This beam crosses a gantry robot and carries the saddle with its upright ram.

Measured from the beam's middle:
- It rests on two feet, centred 1,165 mm to each side; each is 70 mm long along the beam.
- One upright face takes two guide seats: one 50 mm wide, centred 78 mm up, and one 70 mm wide, centred 60 mm down.
- The other face takes a cable tray on five M6 screws, 320 mm apart, centred 210 mm to the rear and 102 mm up. It also takes a box on four M5 screws, 100 x 36 mm apart, centred 750 mm to the rear and 4 mm up.
- Load: 1.2 kN, 250 mm in front of the beam's axis, anywhere along the seats.
- The tool works up to 1.6 m below and should move by no more than about 0.3 mm from the beam's bending and twist.
- 20 a year.

The load hangs in front of the beam, so it twists as well as bends. A closed section resists both: S235 tube, 100 mm wide, 250 mm high, with a 5 mm wall.

- *Bending:* 1,200 N at mid-span over 2,330 mm gives about 0.06 mm.
- *Twist:* 1,200 N x 250 mm = 300 N m turns the middle by about 0.00014 rad. At a tool 1.6 m below that is 0.22 mm.

The seats reach 103 mm up and 95 mm down. A 250 mm face with 12 mm corners is flat to 113 mm each way, so both seats lie fully on it.

The tube is sawn to 2,410 mm, which puts its ends 5 mm past the feet. Tray and box screw into threads in the 5 mm wall, drilled in a jig. Seats, feet and end caps are welded on. The tube's faces need no machining, because the seats are ground afterwards.

CAD program (build123d, mm):

```python
"""Bridge."""

from build123d import *

def grid(xs, ys):
    return [(x, y) for x in xs for y in ys]


def both(half, middle=0):
    return (middle - half, middle + half)


def corners(x, y):
    return grid(both(x), both(y))


def row(count, pitch, middle=0):
    return [middle + (k - (count - 1) / 2) * pitch for k in range(count)]


PITCH = {3: 0.5, 4: 0.7, 5: 0.8, 6: 1, 8: 1.25, 10: 1.5, 12: 1.75, 16: 2}
CORE = {3: 2.5, 4: 3.3, 5: 4.2, 6: 5, 8: 6.8, 10: 8.5, 12: 10.2, 16: 14}
TUBE = 100
TUBE_R = 12
TOP = 2000
GUIDE = {25: dict(w=23, h=22, waist=16.6, screw=6, hole=7, head=11, sink=9, top=40, gap=5.5, wide=48, long=84, steel=58, holes=corners(17.5, 17.5), deep=8),
         20: dict(w=20, h=17.5, waist=14.4, screw=5, hole=6, head=9.5, sink=8.5, top=30, gap=4.6, wide=44, long=77.5, steel=50.5, holes=corners(18, 16), deep=6)}
SEAT_T = 20
CARRIAGE_T = 15
CARRIAGE_Z = TOP + SEAT_T + GUIDE[25]["top"] + CARRIAGE_T / 2
BRIDGE_L = 2410
BRIDGE_H = 250
BRIDGE_WALL = 5
BRIDGE_FOOT_T = 10
BRIDGE_Z = CARRIAGE_Z + CARRIAGE_T / 2 + BRIDGE_FOOT_T + BRIDGE_H / 2
TRAY_SCREWS, TRAY_SCREW_Z = row(5, 320), 42
Y_TRAY_Y = 210
Y_TRAY_Z = 2270
BOX_SCREWS = corners(50, 18)
BRIDGE_BOX = (750, 2214)
UP = (0, 0, 1)
RIGHT = (1, 0, 0)
BACK = (0, 1, 0)
UNDER = (Align.CENTER, Align.CENTER, Align.MAX)


def at(origin, z=UP, x=RIGHT):
    return Plane(origin, x_dir=x, z_dir=z).location


def spots(face, points):
    return [face * Pos(x, y) for x, y in points]


def bore(face, points, d, depth):
    with Locations(*spots(face, points)):
        Cylinder(d / 2, depth, align=UNDER, mode=Mode.SUBTRACT)


def tap(face, points, size, depth, blind=False):
    bore(face, points, size, depth)
    if blind:
        bore(face, points, CORE[size], depth + 2 * PITCH[size])


def box_tube(w, h, wall, radius, start, end, plane=Plane.YZ):
    with BuildSketch(plane.offset(start)) as section:
        RectangleRounded(w, h, radius)
        RectangleRounded(w - 2 * wall, h - 2 * wall, radius - wall, mode=Mode.SUBTRACT)
    extrude(section.sketch, amount=end - start)


face = at((TUBE / 2, 0, -BRIDGE_Z), RIGHT, BACK)
with BuildPart() as tube:
    box_tube(TUBE, BRIDGE_H, BRIDGE_WALL, TUBE_R, *both(BRIDGE_L / 2), Plane.XZ)
    tap(face * Pos(Y_TRAY_Y, Y_TRAY_Z), grid(TRAY_SCREWS, [TRAY_SCREW_Z]), 6, BRIDGE_WALL)
    tap(face * Pos(*BRIDGE_BOX), BOX_SCREWS, 5, BRIDGE_WALL)

result = tube.part
```
